This part closes the front of a machinery skate's body, toward a hinged battery box. Datum: floor at the body's centre, x across, z up, in mm.

- The deck rests on its top edge at z 133, to x ±185. Covers lie beyond, with M5 screws at x ±200 and ±290.
- 12 mm walls meet its back: inner at x ±144 to 156 down to z 17, outer at ±294 to 306.
- Gear pans and a guard close against it at z 17, out to x ±204, with M5 screws at ±110 and M4 at ±197.
- Two hinge lugs with tenons 10 wide and 16 high, at x ±230, z 70.
- Six cables, a bundle 29 wide and 24 high at x −122, z 70, swing ±15° inside a 2 mm lining.
- Air outlet of at least 30 cm² for the motors.
- Each outer wall pushes up with as much as 12 kN.
- 200 a year.

Everything on this plate but its threads lies in one outline, so it is laser-cut from 10 mm S355, which welds to the walls and needs no tooling. The 12 kN acts 115 mm outside the deck's edge, where the plate is 116 high: 12 kN × 115 / (10 × 116² / 6) = 62 MPa.

The lower edge runs at z 17 out to x ±204 for the pans and guard, then slopes up to z 36 at ±240. Ten millimetres also leaves 2.5 of steel on each side of an M5 thread, so all screws go into blind holes in the edges, tapped 11 deep.

The tenon slots have 0.4 of play. The cable window is a slot 38 wide and 52 high; inside its lining 48 remains, which leaves 12 above and below the bundle for the swing. Nine slots of 50 x 8 give 35 cm² for air.

The model, in build123d:

```python
"""Front plate, drawn flat: x across, y the height over the floor, z forward from the plate's back."""

from functools import cache
from build123d import *

BODY_X = 311
WALL_TOP = 133
PLATE_T, PLATE_BOTTOM = 10, 36
BELLY_X = (204, 240)  # the lower edge slopes up between these, on each side
VENT_SIZE, VENT_X, VENT_Z = (50, 8), (-70, 0, 70), (66, 84, 102)  # the motors' warm air leaves here
INNER_BOTTOM = 17
COVER_SCREW_X = (200, 290)
EDGE_TAP_DEPTH, EDGE_DRILL_DEPTH = 11, 14
GUARD_SCREW_X = 110
PITCH = {3: 0.5, 4: 0.7, 5: 0.8, 6: 1, 8: 1.25, 10: 1.5}
PAN_SCREW = 4
EAR_X = 197
PITCH_Z = 70
COUPLING_X = 230
TENON_H = 16
TENON_PLAY = 0.4
GROMMET_X = -122
WINDOW_W, WINDOW_H = 38, 52  # in the front plate: the cables swing freely in it over the box's whole pitch
SIDES = (1, -1)
LOW = (Align.CENTER, Align.CENTER, Align.MIN)
CUT = Mode.SUBTRACT


def rod(d, start, way, length, mode=Mode.ADD):
    """A cylinder from a point along a direction."""
    with Locations(Plane(origin=start, z_dir=way)):
        Cylinder(d / 2, length, align=LOW, mode=mode)


def edge_tap(d, at, way):
    """A blind tapped hole."""
    rod(d, at, way, EDGE_TAP_DEPTH, CUT)
    rod(d - PITCH[d], at, way, EDGE_DRILL_DEPTH, CUT)


PLATE_SCREW_X = [s * x for s in SIDES for x in COVER_SCREW_X]
PLATE_TAPS = [*[(5, (x, WALL_TOP, PLATE_T / 2), (0, -1, 0)) for x in PLATE_SCREW_X],
              *[(d, (s * x, INNER_BOTTOM, PLATE_T / 2), (0, 1, 0)) for d, x in ((5, GUARD_SCREW_X), (PAN_SCREW, EAR_X)) for s in SIDES]]


def end_plate(front):
    half = [(BELLY_X[0], INNER_BOTTOM), (BELLY_X[1], PLATE_BOTTOM), (BODY_X, PLATE_BOTTOM), (BODY_X, WALL_TOP)]
    with BuildPart() as plate:
        with BuildSketch() as outline:
            Polygon(*half, *[(-x, y) for x, y in half[::-1]], align=None)
            fillet([corner for corner in outline.vertices() if abs(corner.X) > BELLY_X[1] + 1], 2)
            with Locations([(x, z) for x in VENT_X for z in VENT_Z]):
                SlotOverall(*VENT_SIZE, mode=CUT)
            if front:
                with Locations((GROMMET_X, PITCH_Z)):
                    SlotOverall(WINDOW_H, WINDOW_W, rotation=90, mode=CUT)
                with Locations([(s * COUPLING_X, PITCH_Z) for s in SIDES]):
                    Rectangle(PLATE_T + TENON_PLAY, TENON_H + TENON_PLAY, mode=CUT)
        extrude(amount=PLATE_T)
        for tap in PLATE_TAPS:
            edge_tap(*tap)
    return plate.part


@cache
def make_front_plate():
    return end_plate(front=True)


result = make_front_plate()
```
